- Outer ring of a small motor's bell: it holds the magnets and closes their magnetic circuit.
- Datum: the cap's seat face, z toward the open end, mm.
- Cap: a spigot 12.83 across and 1.0 high, pressed into this ring, whose end rests on the seat. From z 0.5 up, fourteen notches in the spigot take the magnets' ends.
- Magnets: fourteen, alternately poled, bonded inside on a diameter of 12.77, from z 0.5 to 3.8. Each sends about 0.8 T through a face 2.1 wide, and half of that flux goes each way round.
- Fixed parts of the motor: the stator, 11 across, inside the magnets, and the flange of the base, which begins at z 5.8.
- Speed: up to 84,000 rpm without load on a full battery. The magnets weigh 0.42 g together.
- Dry air. 80,000 a year.

Flux sets the wall. Half a magnet's flux through 0.5 mm gives 0.8 T × 1.05 / 0.5 = 1.7 T, which plain steel still carries. At 0.4 mm it would be 2.1 T, and the steel would saturate. More wall would only add weight at the largest radius.

So the ring is 13.8 outside and 12.8 inside, which makes it 0.03 tight on the spigot. It is 4.0 long and covers the magnets with 0.2 to spare.

Speed hardly loads it. At 84,000 rpm the ring's own mass gives about 27 MPa of hoop stress and the magnets add 16. The press fit matters more: it can stretch the seated end by up to 0.03 / 12.8 = 0.23%, so the first pairs should be checked for yielding.

Free-cutting steel is turned and bored from tube in one chucking, so that bore and rim run true. The seating end has a 0.15 lead-in at the bore, and the open end a 0.2 chamfer outside. Blackening slows rust.

The part in CadQuery (millimetres):

```python
"""Rotor ring. The cap's seat face, z 0 in the brief, is at z 23.4 here; z also runs toward the open end."""

import cadquery as cq

LEAD_IN = 0.15  # on seats and spigots
BELL_D, BELL_BORE, BELL_Z0, BELL_Z1, BELL_EDGE = 13.8, 12.8, 23.1, 27.4, 0.2
CAP_RIM = 0.3


def tube(outer, inner, z0, z1):
    return (
        cq.Workplane("XY")
        .workplane(offset=z0)
        .circle(outer / 2)
        .circle(inner / 2)
        .extrude(z1 - z0)
    )


ring = (
    tube(BELL_D, BELL_BORE, BELL_Z0 + CAP_RIM, BELL_Z1)
    .faces("<Z")
    .edges(cq.selectors.RadiusNthSelector(0))
    .chamfer(LEAD_IN)
    .faces(">Z")
    .edges(cq.selectors.RadiusNthSelector(-1))
    .chamfer(BELL_EDGE)
)

result = ring
```
